The foot of a six-axis welding robot, 1,500 a year. Datum: the floor and the upright first axis.
- Floor: eight M24 bolts at 420 mm radius, 7.5° either side of each diagonal; two 16 mm guide pins on one diagonal, same radius. Room: 1,200 × 850 mm, with the axis 450 mm from its front edge.
- Gearbox: face 125 mm up, 500 mm spigot, 24 M12 screws on a 564 mm circle.
- Cable tube, 140 mm outside, on the axis; its foot is 97 mm up.
- A 45 mm stop pin on the turning frame, at 332 mm radius, ends 180 mm up. Stop it 171° either side of front.
- Cables and four water hoses enter through a 430 × 144 mm socket plate, 624 mm behind the axis, hoses at one end, and run to the tube.
- Emergency stop: 11.4 kN m twist, about 37 kN m tilt.
- It lifts the whole robot, 1,430 kg.
- Hoses may leak.

The tilt puts 4 × 37 / (8 × 0.84) = 22 kN on the worst bolt, so the load must pass straight from gearbox to feet. Ductile iron, sand cast, gives skirt, feet and cable box in one piece.

The skirt is 16 mm thick and 708 mm across at the bottom. Under the 17 mm deck, four 16 mm ribs run out toward the feet. Each foot is 30 mm thick, with two gussets up to the skirt. Between them stands a boss for an M24 eyebolt, 54 mm across and joined to the skirt, with its face milled 90 mm up and the thread 42 mm deep. A thread in the foot alone is too short to lift by: a DIN 580 M24 eyebolt has a 36 mm shank, so with the robot on the floor it strikes the floor 6 mm before its collar seats. Nor can the eyebolt be screwed in there: its eye is 90 mm across and needs 45 mm to turn, but the skirt is 35 mm from the thread's axis. On the boss, the eye turns above the skirt's rounded edge, about 7 mm clear of it.

The stop lug behind the axis is 58 mm wide at its foot, and about 54 where the pin meets it. That is asin((27 + 22.5) / 332) = 8.6° from straight back, so 171° from front. At 11.4 kN m it takes 34 kN.

The rear box is open on top, so that cables can be laid in. A wall parts the water unions from the sockets, and 12 mm holes in the floor let leaks out. Feet, gearbox face and seats are milled.

CAD program (CadQuery, mm):

```python
"""Base."""

import cadquery as cq
import math


def polar(r, angle, centre=(0, 0)):
    return centre[0] + r * math.cos(math.radians(angle)), centre[1] + r * math.sin(math.radians(angle))


def bearing_of(a, b):
    return math.degrees(math.atan2(b[1] - a[1], b[0] - a[0]))


def ring(d, count, first=0, centre=(0, 0)):
    return [polar(d / 2, first + 360 * k / count, centre) for k in range(count)]


def grid(us, vs):
    return [(u, v) for u in us for v in vs]


def oblong(u0, u1, v0, v1, r):
    """An outline is a list of circles (u, v, r) that a belt runs round anticlockwise; r < 0 is a hollow."""
    return [(u0 + r, v0 + r, r), (u1 - r, v0 + r, r), (u1 - r, v1 - r, r), (u0 + r, v1 - r, r)]


def inset(outline, by):
    return [(u, v, r - by) for u, v, r in outline]


def tangents(outline):
    """For each circle, the direction from its centre to where the belt leaves it."""
    return [bearing_of(a, b) - math.degrees(math.acos((a[2] - b[2]) / math.dist(a[:2], b[:2]))) for a, b in zip(outline, outline[1:] + outline[:1])]


PITCH = {6: 1, 12: 1.75, 14: 1.5, 24: 3}
DRILL_POINT = 140
DRAFT = 1.5
FIXTURE_HOLE = 9  # takes a hold-down screw on the mill, clear of every oil room
PLUG = 14  # oil plugs, DIN 908 M14x1.5
GAUGE_PIN = (6, 7)

REDUCER_BODY = 500
TUBE_SEAL_BORE = 140
BASE_TOP, BASE_LIFT, BASE_CEILING, BASE_FLOOR = 125, 4, 90, 14
BASE_SKIRT = [(0, BASE_LIFT), (354, BASE_LIFT), (348, 104), (309, 117), (308, BASE_TOP), (0, BASE_TOP)]
BASE_ROOM = [(0, 0), (338, 0), (333, BASE_CEILING), (0, BASE_CEILING)]
BASE_REAR, TUNNEL_TOP = -624, 160
TUNNEL = [(BASE_REAR + 20, -215, 20), (-490, -215, 20), (-440, -180, -30), (-335, -130, 20), (-335, 130, 20), (-440, 180, -30), (-490, 215, 20), (BASE_REAR + 20, 215, 20)]
TUNNEL_WALL = 16
CHANNEL = oblong(-400, 130, -125, 125, 60)  # cable way to the middle
FOOT_ANGLES, FOOT_HEIGHT, BOLT_RADIUS, BOLT_SPREAD = (45, 135, 225, 315), 30, 420, 7.5
FOOT = [(320, -80, 20), (*polar(BOLT_RADIUS, -BOLT_SPREAD), 36), (*polar(BOLT_RADIUS, BOLT_SPREAD), 36), (320, 80, 20)]
FOOT_RIB = [(20, 310, 430, 80, 96, 6), (108, 290, 332, 84, 96, 5)]
FLOOR_BOLTS = [polar(BOLT_RADIUS, a + s * BOLT_SPREAD) for a in FOOT_ANGLES for s in (-1, 1)]
EYES, EYE_FACE = [polar(385, a) for a in FOOT_ANGLES], 90  # so high that the eye of an M24 eyebolt turns above the skirt's edge
EYE_BOSS = [(340, 0, 28.7), (385, 0, 28.7)]  # runs into the skirt; 54 across at its face
STOP_LUG = oblong(-351, -311, -29, 29, 8)
BASE_LID = [(BASE_REAR + 20, -215, 17), (-490, -215, 17), (-440, -180, -33), (-372, -130, 17), (-372, 130, 17), (-440, 180, -33), (-490, 215, 17), (BASE_REAR + 20, 215, 17)]
BASE_LID_SCREWS = grid((-600, -500), (-225, 225)) + grid((-385,), (-140, 140))
PLATE_SCREWS = grid((-200, 0, 200), (22, 144))
PLATE_WINDOW = oblong(-185, 185, 34, 132, 15)
POST = (-342, 138)  # thread for a calibration post, 24 across, which stands 2 outside the sweep of the stop pin
DRAIN, DRAIN_FACE, SUMP = (73, 108), -348, (71, -221)  # of reducer 1, between two of its screws
EARTHS, EARTH_FACE = [(-520, -150), (-500, -4)], 22  # of the motor cable, and of the weld supply
SPLASH_WALL, WEEP_HOLES = oblong(BASE_REAR + 1, -545, 72, 80, 3), [(-575, 140), (-470, 90), (-575, -110)]  # the wall parts the water unions from the sockets
RATING_PAD, PAD_FACE = oblong(-580, -495, 38, 130, 5), 237
CELL_EARTH = (-594, 126)  # for the lead that bonds the robot to its cell
CLAMP_SCREWS = ring(40, 2, 90, (-405, -44)) + ring(66, 2, 90, (-405, 36))  # of the harness, and of the dress


def belt(outline, level=0, plane="XY"):
    """The closed wire round an outline."""
    leave = tangents(outline)
    wire = cq.Workplane(plane).workplane(offset=level).moveTo(*polar(outline[0][2], leave[-1], outline[0]))
    for k, (a, b) in enumerate(zip(outline, outline[1:] + outline[:1])):
        sweep = (leave[k] - leave[k - 1]) % math.copysign(360, a[2])
        wire = wire.threePointArc(polar(a[2], leave[k - 1] + sweep / 2, a), polar(a[2], leave[k], a))
        wire = wire.lineTo(*polar(b[2], leave[k], b))
    return wire.close()


def spun(points, corner=None, r=0):
    """A profile (r, z) revolved about Z, with one corner on a radius."""
    profile = cq.Sketch().polygon([*points, points[0]])
    if r:
        profile = profile.vertices(cq.selectors.NearestToPointSelector((*corner, 0))).fillet(r)
    solid = cq.Workplane("XZ").placeSketch(profile).revolve(360, (0, 0, 0), (0, 1, 0))
    return solid.rotate((0, 0, 0), (0, 0, 1), -100)  # the seam lies clear of feet and tunnel


def turned(solid, angle):
    return solid.rotate((0, 0, 0), (0, 0, 1), angle)


def cylinders(spots, d, top, bottom):
    return cq.Workplane("XY", origin=(0, 0, bottom)).pushPoints(spots).circle(d / 2).extrude(top - bottom)


def stepped(face, spots, d, depth, core, deep):
    """Blind holes in a face, each with the drill's deeper core under it."""
    tip = deep + core / 2 / math.tan(math.radians(DRILL_POINT / 2))
    tool = spun([(0, 1), (d / 2, 1), (d / 2, -depth), (core / 2, -depth), (core / 2, -deep), (0, -tip)]).val()
    return face.pushPoints(spots).eachpoint(lambda loc: tool.moved(loc), True)


def tapped(face, spots, d, depth, reach=0):
    return stepped(face, spots, d, depth, round(d - PITCH[d], 1), max(depth + 2 * PITCH[d], reach))


def reamed(face, spots, d, depth):
    return stepped(face, spots, d, depth, d - 0.2, depth + 0.505)


# the room under the skirt, parted by the channel's wall and four ribs
room = spun(BASE_ROOM, (333, BASE_CEILING), 6).cut(belt(CHANNEL, -1).extrude(BASE_CEILING + 2))
room_rib = belt(oblong(100, 350, -8, 8, 4), -BASE_CEILING - 1).extrude(BASE_CEILING - 19, taper=DRAFT).rotate((0, 0, 0), (1, 0, 0), 180)
for angle in FOOT_ANGLES:
    room = room.cut(turned(room_rib, angle))

# skirt and tunnel
base = spun(BASE_SKIRT, (348, 104), 16).union(belt(TUNNEL, BASE_LIFT).extrude(TUNNEL_TOP - BASE_LIFT))
base = base.edges(cq.selectors.BoxSelector((-326, -160, 3), (-314, 160, 120), boundingbox=True)).fillet(20)

# feet
rib = cq.Workplane(obj=cq.Solid.makeLoft([belt(oblong(*row[1:]), row[0]).val() for row in FOOT_RIB]))
foot = belt(FOOT).extrude(FOOT_HEIGHT, taper=3).faces(">Z").edges().fillet(5)
foot = foot.union(rib).union(rib.mirror("XZ"))
for angle in FOOT_ANGLES:
    base = base.union(turned(foot, angle))

# stop lug
base = base.union(belt(STOP_LUG, 100).extrude(105, taper=DRAFT).faces(">Z").edges().fillet(5))
base = base.edges(cq.selectors.BoxSelector((-353, -31, 99), (-308, 31, 161), boundingbox=True)).fillet(3)

# bosses and pads
eye_boss = belt(EYE_BOSS, FOOT_HEIGHT - 5).extrude(EYE_FACE + 2 - FOOT_HEIGHT + 5, taper=DRAFT)
for angle in FOOT_ANGLES:
    base = base.union(turned(eye_boss, angle))
drain_boss = cq.Solid.makeCone(14, 14 - 55 * math.tan(math.radians(DRAFT)), 55, cq.Vector(DRAIN[0], DRAIN_FACE + 55, DRAIN[1]), cq.Vector(0, -1, 0))
base = (
    base.union(cq.Workplane(obj=drain_boss).faces("<Y").edges().fillet(2))
    .union(belt(RATING_PAD, 7 - PAD_FACE, "XZ").extrude(-7).faces(">Y").edges().fillet(1))
    .union(cq.Workplane("XZ", origin=(CELL_EARTH[0], PAD_FACE - 7, CELL_EARTH[1])).circle(10).extrude(-7).faces(">Y").edges().fillet(1))
)

# rooms and openings
base = (
    base.cut(room)
    .cut(cylinders(FLOOR_BOLTS, 30, FOOT_HEIGHT, 0))
    .cut(belt(inset(BASE_LID, TUNNEL_WALL - 1), BASE_FLOOR).extrude(TUNNEL_TOP - BASE_FLOOR))
    .cut(belt(inset(CHANNEL, 14), BASE_FLOOR).extrude(BASE_CEILING - BASE_FLOOR))
    .cut(belt(oblong(-420, -200, -105, 105, 10), BASE_FLOOR).extrude(BASE_CEILING - BASE_FLOOR))
    .union(belt(oblong(-425, -385, -84, 84, 8), BASE_FLOOR - 2).extrude(6))
    .cut(belt(PLATE_WINDOW, BASE_REAR, "YZ").extrude(30))
    .union(belt(SPLASH_WALL, BASE_FLOOR - 2).extrude(TUNNEL_TOP + 1 - BASE_FLOOR))
    .union(cylinders(EARTHS, 22, EARTH_FACE + 2, BASE_FLOOR - 2))
)
cored = REDUCER_BODY / 2 - 3
base = base.cut(
    spun(
        [(0, 80), (64, 80), (64, BASE_TOP - 12), (82, BASE_TOP - 12), (86, BASE_TOP - 18), (cored, BASE_TOP - 18), (cored, BASE_TOP), (0, BASE_TOP)],
        (cored, BASE_TOP - 18),
        3,
    )
)
base = base.cut(cylinders([SUMP], 22, DRAIN[1], DRAIN[1] - 8).faces("<Z").edges().fillet(1.5))

# seats of the reducer and of the tube
seat, tube = REDUCER_BODY / 2, TUBE_SEAL_BORE / 2
base = base.cut(
    spun(
        [
            (0, BASE_TOP - 28),
            (tube, BASE_TOP - 28),
            (tube, BASE_TOP - 13),
            (tube + 1, BASE_TOP - 12),
            (seat, BASE_TOP - 12),
            (seat, BASE_TOP - 1),
            (seat + 1, BASE_TOP),
            (0, BASE_TOP),
        ]
    )
)

# faces and plain holes
base = (
    base.cut(cylinders(FLOOR_BOLTS, 46, FOOT_HEIGHT + 1, FOOT_HEIGHT - 2))
    .cut(cylinders(EYES, 60, EYE_FACE + 3, EYE_FACE))
    .cut(cylinders(EARTHS, 24, EARTH_FACE + 3, EARTH_FACE))
    .cut(cylinders(ring(646, 6, 30), FIXTURE_HOLE, BASE_TOP - 8, BASE_TOP - 41))  # hold-down
    .cut(cylinders(WEEP_HOLES, 12, BASE_FLOOR + 1, BASE_LIFT))
)

# threads that go through
base = (
    base.cut(cylinders(EARTHS, 8, EARTH_FACE + 1, BASE_LIFT))
    .cut(cylinders(CLAMP_SCREWS, 6, BASE_FLOOR + 5, BASE_LIFT))
    .cut(cq.Workplane("YZ", origin=(BASE_REAR, 0, 0)).pushPoints(PLATE_SCREWS).circle(3).extrude(18))
    .cut(cq.Workplane("XZ", origin=(0, PAD_FACE, 0)).pushPoints([CELL_EARTH]).circle(4).extrude(21))
)

# blind threads and pin holes
tunnel_face = cq.Workplane("XY", origin=(0, 0, TUNNEL_TOP))
base = (
    base.cut(tapped(cq.Workplane("XY", origin=(0, 0, BASE_TOP)), ring(564, 24, 7.5), 12, 23))  # reducer screws
    .cut(tapped(tunnel_face, BASE_LID_SCREWS, 6, 12))
    .cut(tapped(tunnel_face, [POST], 12, 20))
    .cut(tapped(cq.Workplane("XZ", origin=(0, DRAIN_FACE, 0)), [DRAIN], PLUG, 13, SUMP[1] - 4 - DRAIN_FACE))
    .cut(tapped(cq.Workplane("XY", origin=(0, 0, EYE_FACE)), EYES, 24, 42))  # they lift the whole robot; the shank is 36 long
    .cut(reamed(cq.Workplane("YX"), [polar(BOLT_RADIUS, a) for a in FOOT_ANGLES[::2]], 16, 18))  # guide pins
    .cut(reamed(cq.Workplane("XZ", origin=(0, -350, 0)), [(0, 70)], *GAUGE_PIN))  # axis 1 zero
)

result = base
```
